- Petrol tank of a survey drone; at least 3.7 litres, usable in long climbs.
- Datum: top of the floor plate, z = 0; x = 0 at the middle of the tank's place, forward positive.
- Frames at x -139 and +133. Wing blocks fill the upper corners behind x -119 and ahead of x +113.
- Wing underside: z 122. Hull walls: y ±103; leads of 5 mm run along the left one.
- Floor opening: 76 across at x -31; the belly lies at z -20.
- Expanding stopper for a 25 mm bore, facing aft at z 46, y 0, with all hoses.
- Level probe from above at x 6. Its grommet suits a 16 mm hole in a 2.2 mm wall, and its head stands 7 above the roof.
- Two 20 mm straps, at x -73 and +61.
- Filling pressure 0.05 bar; landing 4.4 g.
- Yearly need: 100.

A seamless hollow body that shrugs off petrol and knocks suits rotomoulded polyethylene. At 100 a year the simple two-part mould is enough, parted through the neck.

The room sets the box. A height of 106 plus the probe's 7 leaves 9 under the wing, and a width of 190 leaves 8 a side for the leads. At 218 long it holds about 3.87 litres, or 3.75 up to the mouth of the vent tube, where filling stops. Edges of 24 radius let the powder coat evenly and clear the narrowing hull. The wall is 2.2, as the probe's grommet wants.

The 9 under the wing is there for the roof's rise. Polyethylene swells by some 2% in petrol, which lifts the roof 2.1. The filling pressure bows the roof's flat middle, 170 x 142, by up to 0.0188 x 0.005 x 142^4 / (700 x 2.2^3) = 5.1. Together that is 7.2. A height of 114 would leave only 1 and miss its room by about 6, with the probe's head pressed against the wing. The lower roof needs a shorter probe and vent tube inside. Both are asked of their designers 8 shorter: the probe 102 long under its head instead of 110, and the vent's mouth at z 100 instead of 108.

The last petrol runs aft in a climb, so a sump lies 31 behind the middle. It tapers from 64 to 48 across and is 15 deep, which keeps 5 off the belly. Its rim is blended, and the floor's opening takes the blend.

The neck stands 12 out at the rear. Its 25 mm bore and the 16 mm probe hole are cut after moulding, because a rotomoulded inner face is not accurate enough to seal on. So the neck is 28.4 across: less two walls of 2.2 it is moulded 24 inside, and the cut takes 0.5 a side and leaves a wall of 1.7. A neck of 29.4 would be 25 inside already and leave nothing to cut, and such a wall scatters by up to a fifth, or 0.44. The neck's root has a radius of 3, because the powder coats a sharp one thinly. The wall follows it inside, which leaves the stopper 11 of straight bore.

CAD program (build123d, mm):

```python
"""Tank."""

import math
from build123d import *

PLY = 4
FLOOR_Z = 50
TANK_X, TANK, TANK_R, TANK_WALL, BUNG_Z, BUNG_D, NECK_L = 199, (218, 190, 106), 24, 2.2, 100, 25, 12  # 3.87 litres; the roof rises by 7 in use
NECK_D, NECK_R = 28.4, 3  # moulded 24 inside, so that the stopper's bore can be cut; radius of the root
SUMP_X, SUMP_D, SUMP_DEPTH, SUMP_R, SUMP_WINDOW = 168, (64, 48), 15, 8, 76  # aft of the middle, where the last petrol runs in a climb
PROBE_X = 205
PROBE_HOLE = 16
UP = (Align.CENTER, Align.CENTER, Align.MIN)


def rod(start, end, d):
    start, end = Vector(start), Vector(end)
    return Solid.make_cylinder(d / 2, (end - start).length, Plane(start, z_dir=end - start))


def sump_solid(inset):
    """A cone under the tank's floor, blended at both ends."""
    (top, bottom), reach = (d / 2 for d in SUMP_D), SUMP_WINDOW / 2
    shift = inset * math.tan(math.atan2(SUMP_DEPTH, top - bottom) / 2)
    with BuildPart() as sump:
        with BuildSketch(Plane.XZ) as section:
            Polygon((0, inset - SUMP_DEPTH), (bottom - shift, inset - SUMP_DEPTH), (top - shift, inset), (reach, inset), (reach, TANK_R), (0, TANK_R), align=None)
            for x, radius in ((bottom, SUMP_R - inset), (top, SUMP_R + inset)):
                fillet([v for v in section.vertices() if abs(v.X - x + shift) < 0.01], radius)
        revolve(axis=Axis.Z)
    return sump.part


def neck_rod(d):
    z = BUNG_Z - FLOOR_Z - PLY
    return rod((0, 0, z), (-TANK[0] / 2 - NECK_L, 0, z), d)


def tank_solid(inset=0):
    neck = NECK_D - 2 * inset
    with BuildPart() as solid:
        with Locations((0, 0, inset)):
            Box(*(size - 2 * inset for size in TANK), align=UP)
        fillet(solid.edges(), TANK_R - inset)
        add(neck_rod(neck))
        rims = solid.edges().filter_by(GeomType.CIRCLE).filter_by(lambda edge: abs(edge.radius - neck / 2) < 0.01)
        fillet(rims.sort_by(Axis.X)[-1], NECK_R + inset)  # the neck's root
        add(Pos(SUMP_X - TANK_X, 0, 0) * sump_solid(inset))
    return solid.part


with BuildPart() as tank:
    add(tank_solid())
    add(tank_solid(TANK_WALL), mode=Mode.SUBTRACT)
    add(neck_rod(BUNG_D), mode=Mode.SUBTRACT)  # cut after moulding
    with Locations((PROBE_X - TANK_X, 0, TANK[2])):
        Hole(PROBE_HOLE / 2, 2 * TANK_WALL)

result = tank.part
```
